The hollow steel bar on top of a sensor mast is 120 x 100 mm, with 6 mm walls and 12 mm outer corner radii, and carries cables inside. Each square-cut end needs closing against rain, salt air and nesting birds; the part bears no load, and nothing stands beyond the end. Sixty a year.

With no load to carry, the thinnest plate that welds well to a 6 mm wall is enough: 3 mm S355, laser-cut and powder coated together with the bar.

A plug fitted inside the tube would leave a pocket that holds water. The cap therefore lies on the end face. It measures 116 x 96 mm, 2 mm less than the bar on every side. That step gives a fillet weld its seat, and along the sides the bead stays within the bar's outline without grinding. The cap still overlaps the 6 mm wall by 4 mm all round, so it need not be placed exactly. Its corners are rounded to 6 mm and stay just inside the bar's own.

CAD program (CadQuery, mm):

```python
"""Bar cap."""

import cadquery as cq

T3 = 3.04
SENSOR_BOX = (120, 100, 6, 12)

result = (
    cq.Workplane("XY")
    .rect(SENSOR_BOX[0] - 4, SENSOR_BOX[1] - 4)
    .extrude(T3)
    .edges("|Z")
    .fillet(6)
)
```
